In a robot's wrist, one side of the wrist body turns in the forearm's fork on this piece, and a drive shaft runs through its middle. Measure from the wrist centre outward along the hinge. The wrist body ends at 55, with a 58 mm bore 22 deep and six M5 threads on an 83 circle. A 6013 bearing (65 × 100 × 18) sits in the fork's cheek from 79 to 97. The shaft brings two 6005 bearings (25 × 47 × 12), which begin at 42 and 88, and a belt pulley that begins at 114. Grease round the gears inside must not reach the belt. The trunnion goes in from outside, through the cheek's 100 mm bore, once the wrist stands in the fork. The bearing takes up to 8.3 kN, swinging ±120°. Yearly need: 300.

Every surface is round about one axis, so it is turned from C45 bar; only the six screw holes are drilled afterwards. Nose and bearing bore are turned in one chucking, which keeps the shaft true to the wrist body.

The nose is 57.96 mm in the 58 bore and has an O-ring groove. The flange is 96 mm, so it still passes the 100 mm cheek. A 72 mm shoulder at 79 stops the bearing's inner ring, which is pressed on a 65.01 seat and held by a circlip at 97.

Inside, one 47.03 mm bore takes both shaft bearings, between a circlip at 42 and a shoulder at 100. Beyond it a 40 mm bore holds a lip seal on the shaft. The piece ends at 113, 1 mm short of the pulley.

At the neck by the flange, 8.3 kN on a 25 mm lever gives 208 N m over 30,000 mm³, or 7 MPa.

The part in CadQuery (millimetres):

```python
"""Wrist trunnion."""

import cadquery as cq

SLIP = 0.04  # a turned pilot is so much under its bore
SLIDE = 0.03  # so is a bought unit's pilot (h7 in H7), and the standing ring of a bearing
GRIP = 0.01  # the ring that is pressed (k5)
CLEARANCE = {3: 3.4, 4: 4.5, 5: 5.5, 6: 6.6, 8: 9, 10: 11, 12: 13.5, 16: 17.5, 20: 22, 36: 37}

SEAL_25 = (25, 40, 7)
SIDE_FLOOR = 97
CHEEK_BORE = 100  # of both cheeks
WRIST_BACK = 55
BEARING = (25, 47, 12)
BEARING_SEAT = BEARING[1] + SLIDE
CIRCLIP = (49.5, 1.85, 1.75)  # DIN 472 for them: groove, its width, the ring's thickness
BEVEL_BACK = 37
CROSS_BEARINGS = (42, 88)  # where the drive shaft's bearings begin, from the wrist centre
TRUNNION_NOSE = 58


def contour(start, steps, edge, way):
    """Radii and heights along a run of steps, every standing corner chamfered. way: 1 outside, -1 inside."""
    points = []
    for k, (diameter, end) in enumerate(steps):
        radius = diameter / 2
        before, after = (way * (radius - steps[i][0] / 2) if 0 <= i < len(steps) else 9 for i in (k - 1, k + 1))
        points += [(radius - way * edge, start), (radius, start + edge)] if before > edge else [(radius, start)]
        points += [(radius, end - edge), (radius - way * edge, end)] if after > edge else [(radius, end)]
        start = end
    return points


PULLEY_SEAT = 114
HUB_END = PULLEY_SEAT - 1
CHEEK_BEARING, CHEEK_CIRCLIP = (65, CHEEK_BORE, 18), (62, 2.65, 2.5)  # 6013 and its DIN 471 ring
JOURNAL_START, TRUNNION_FLANGE = SIDE_FLOOR - CHEEK_BEARING[2], WRIST_BACK + 8
NOSE_RING, NOSE_RING_AT = (TRUNNION_NOSE - 3, 2), WRIST_BACK - 6  # the O-ring on its nose

START, EDGE = BEVEL_BACK - 1, 0.5
OUTSIDE = [(TRUNNION_NOSE - SLIP, WRIST_BACK), (96, TRUNNION_FLANGE), (72, JOURNAL_START), (CHEEK_BEARING[0] + GRIP, HUB_END)]
INSIDE = [(BEARING_SEAT, CROSS_BEARINGS[1] + BEARING[2]), (SEAL_25[1], HUB_END)]

trunnion = (
    cq.Workplane("XZ")
    .polyline(contour(START, OUTSIDE, EDGE, 1) + contour(START, INSIDE, EDGE, -1)[::-1])
    .close()
    .revolve(360, (0, 0, 0), (0, 1, 0))
)

# the bearings' circlip groove, in the bore
bore_groove = (
    cq.Workplane("XY", origin=(0, 0, CROSS_BEARINGS[0] - CIRCLIP[1]))
    .circle(CIRCLIP[0] / 2)
    .extrude(CIRCLIP[1])
)

# the grooves outside: O-ring on the nose, circlip on the journal
nose_groove = (
    cq.Workplane("XY", origin=(0, 0, NOSE_RING_AT - CHEEK_CIRCLIP[1] / 2))
    .circle(NOSE_RING[0] / 2 + 4.5)
    .circle(NOSE_RING[0] / 2)
    .extrude(CHEEK_CIRCLIP[1])
)
journal_groove = (
    cq.Workplane("XY", origin=(0, 0, SIDE_FLOOR))
    .circle(CHEEK_CIRCLIP[0] / 2 + 4.5)
    .circle(CHEEK_CIRCLIP[0] / 2)
    .extrude(CHEEK_CIRCLIP[1])
)

# screw holes through the flange
flange_holes = (
    cq.Workplane("XY", origin=(0, 0, WRIST_BACK))
    .polarArray(83 / 2, 0, 360, 6)
    .circle(CLEARANCE[5] / 2)
    .extrude(TRUNNION_FLANGE - WRIST_BACK)
)

result = trunnion.cut(bore_groove).cut(nose_groove).cut(journal_groove).cut(flange_holes)
```
